The cradle holds up a breaker's toggle until a latch lets it go. Positions are (y, z) in mm from its pivot, with the breaker ON; z points to the front.

- Pivot: a 4 mm pin.
- Toggle: a 4 mm link pin at (-18, 3), between two links 2.7 mm apart.
- Knee: a 4 mm pin at (-17, -17.5), pushed toward +y. The cradle must stop it there, 1.4 mm short of dead centre.
- Latch: a hook 2.5 mm thick reaches from the -y side to y = -30.2, its underside at z = -8. It holds the cradle down against about 650 x 17 / 30.8 = 360 N.
- Tripped: the latch end swings 16° frontward, until the cradle meets a 4 mm pin at (-5.1, -11.3).
- Reset: a 4 mm pin in the handle lever moves from (-30.0, 14.5) to (-36.2, 12.7) and must drive the cradle back, 1.2° past the latch.
- 8,000 operations, greased; 60,000 a year.

Every contact on this part lies in one plane, so it is a flat plate: blanked from 2.5 mm sheet, which leaves 0.1 mm to each link. Its edges slide under load, so I chose 16MnCr5, case hardened.

- **Nose:** it laps 1.2 mm under the latch's hook. Between the rounded corners about 0.5 mm bears, at 360 / (0.5 x 2.5) = 288 MPa, so the latch face is ground smooth after hardening.
- **Knee face:** a straight edge at y = -15 stops the 4 mm knee pin at its given place, so the toggle can still fold back.
- **Reset horn:** it rises in front of the nose. The reset pin slides along its inner edge and pushes the cradle back. At the end of the stroke the nose is 30.8 x sin 1.2° = 0.6 mm past the latch, which gives the hook room to return.
- **Lug below the pivot:** it meets the stop pin after 16°.
- **Bores:** 4.1 mm for both 4 mm pins.

CAD program (CadQuery, mm):

```python
"""Cradle.

The pivot is at the origin. The brief's y and z are x and y here, and the thickness runs along z.
KNEE, LINK_PIN, CRADLE, LEVER and LATCH are (y, z) places in the breaker, where the cradle's pivot is at CRADLE.
"""

import cadquery as cq
from math import atan2, cos, degrees, dist, radians, sin

KNEE = (5, 47.5)
LINK_PIN = (4, 68)
CRADLE = (22, 65)
LEVER = (-1.5, 46)
LATCH = (-13.8, 49)
LEAN = 26
THROW = 30
TRIP = 16
OVER = 1.2
PICK_UP = 19  # the reset pin meets the tripped cradle only past the toggle's dead centre, so that resetting leaves the contacts open
PIN_D = 4
PLAY = 0.1
CRADLE_T = 2.5
RESET_PIN = (-10.5, 32.5)
BREAST = (11.2, 15)  # the place on the handle lever, seen from its pivot, that meets the same stop pin
HOOK = (4.4, 8)


def polar(start, length, angle):
    return start[0] + length * cos(radians(angle)), start[1] + length * sin(radians(angle))


def heading(start, end):
    return degrees(atan2(end[1] - start[1], end[0] - start[0]))


def turned(point, angle, origin=(0, 0)):
    """Where a point of a piece lies when the piece is turned and set on an origin."""
    return polar(origin, dist((0, 0), point), heading((0, 0), point) + angle)


def seen_from(origin, point):
    return point[0] - origin[0], point[1] - origin[1]


def tangent(centre, d, side, *lengths):
    """Points along an edge that touches a pin on the given side."""
    return [polar(polar(centre, d / 2, side), length, side + 90) for length in lengths]


STOP_PIN = turned((BREAST[0] + PIN_D / 2, BREAST[1]), -LEAN, LEVER)


def outline(*corners, r=0):
    """A polygon of (x, y) or (x, y, radius); r rounds the corners that name no radius."""
    points = [c[:2] for c in corners]
    plan = cq.Sketch().polygon(points + points[:1])
    for x, y, radius, *_ in [(*c, r) for c in corners]:
        if radius:
            plan = plan.vertices(cq.selectors.NearestToPointSelector((x, y, 0))).fillet(radius).reset()
    return plan


stock = 0

stop = tangent(turned(seen_from(CRADLE, STOP_PIN), TRIP), PIN_D, -10, 4, -2)
first, last = [turned(seen_from(CRADLE, turned(RESET_PIN, handle - LEAN, LEVER)), -swing) for handle, swing in ((PICK_UP, -TRIP), (THROW, OVER))]
foot, crest, tip = tangent(first, PIN_D, 200, 2.5) + tangent(last, PIN_D, 225, 0.35, -1.4)  # the reset pin's cam
knee_y, knee_z = seen_from(CRADLE, polar(KNEE, PIN_D / 2, 0))
nose_y, nose_z = seen_from(CRADLE, (LATCH[0] + HOOK[0], LATCH[1] + HOOK[1] + stock))
plan = outline((4.7, 5, 4.5), (-17, 7.3, 4), (-21, 6.8, 3), (-27.5, 5.3, 3), (*foot, 1.8), crest, tip, polar(tip, 3.6, 225), (-36.6, -0.7, 6.5), (-27.6, -0.3),
               (-28, nose_z, 0.6), (nose_y, nose_z, 0.3), (nose_y + 1.2, nose_z - 3.8), (-24, nose_z - 3.8, 3), (-19, -9, 3),
               (knee_y, -11, 2), (knee_y, knee_z - 1.8), (knee_y + 4.2, knee_z - 1.2), (-9, -7, 2), *stop, (4.7, stop[1][1]), r=1.2)

result = (
    cq.Workplane("XY")
    .placeSketch(plan)
    .extrude(CRADLE_T)
    .faces(">Z")
    .workplane(origin=(0, 0, 0))
    .pushPoints([(0, 0), seen_from(CRADLE, LINK_PIN)])
    .hole(PIN_D + PLAY)
)
```
